Customers' hoses run through the middle of our robot's forearm drive. A sleeve must part them from the gears round them, which run in oil. It turns with the forearm, at up to 68 rpm.

Measure x from the gear housing's rear face, where the sleeve starts, along the axis.
- A lip seal for a 55 mm shaft sits in the housing from x = 2.5 to 7.5. It is pushed over the sleeve's rear end at assembly.
- The forearm's shaft has a socket, 55 mm in bore, from x = 115 to its floor at x = 129. Beyond it the shaft's bore is 50 mm, and the hose way must keep that width.
- Between x = 73 and 115 the gears have 57 mm bores, and some turn at 3,400 rpm.

No oil may reach the hoses. There is no load but their rubbing. Quantity: 800 a year.

The neighbours leave a thin tube: 50 mm inside for the hoses and 55 outside for seal and socket. That is a wall of only 2.5 mm, which must stay round under a seal, so I use steel. C45 is turned from tube and ground outside. At 68 rpm the lip slides at only 0.2 m/s, so the track needs no hardening. Blackening slows rust.

The outside is 54.96 mm. That leaves 0.04 mm in the socket for a retaining compound, which both holds the sleeve and seals the joint. It also leaves 1 mm all round inside the fast 57 mm bores.

The length is 129 mm, from the housing's rear face to the socket's floor. At the rear end the outside has a slim lead-in, 2 mm long and 0.8 deep, so that the seal's lip slides on uncut; it ends before the seal's place at 2.5 mm. The bore has a 1 mm chamfer there, where hoses enter and rub.

The model, in FreeCAD:

```python
"""Liner: the sleeve, drawn along z. Its z is the brief's x, from the housing's rear face."""

import FreeCAD as App
import Part
from FreeCAD import Vector

LEAD_IN = 0.8
PLAY = 0.02  # off the radius, so 0.04 off the diameter: room for the retaining compound
J4_OUTPUT = 38
HOUSING_HALF = 40
PASSAGE_D, LINER_SEAL, LINER_SEAT, LINER_MOUTH, LINER_LEAD_IN = 50, (55, 63, 5), 14, 1, 2  # the liner turns with the roll shaft
LINER_D = LINER_SEAL[0]
ROLL_PILOT = 3
LINER_LENGTH = 2 * HOUSING_HALF + J4_OUTPUT - ROLL_PILOT + LINER_SEAT


def turned(profile):
    """Revolves a profile of (radius, place on the axis) about z."""
    points = [Vector(radius, 0, z) for radius, z in profile]
    face = Part.Face(Part.makePolygon(points + points[:1]))
    return face.revolve(Vector(0, 0, 0), Vector(0, 0, 1), 360)


def liner_profile():
    bore, r = PASSAGE_D / 2, LINER_D / 2 - PLAY
    return [(bore + LINER_MOUTH, 0), (r - LEAD_IN, 0), (r, LINER_LEAD_IN), (r, LINER_LENGTH - LEAD_IN), (r - LEAD_IN, LINER_LENGTH), (bore, LINER_LENGTH), (bore, LINER_MOUTH)]


liner = turned(liner_profile())

result = liner
Part.show(result)
```
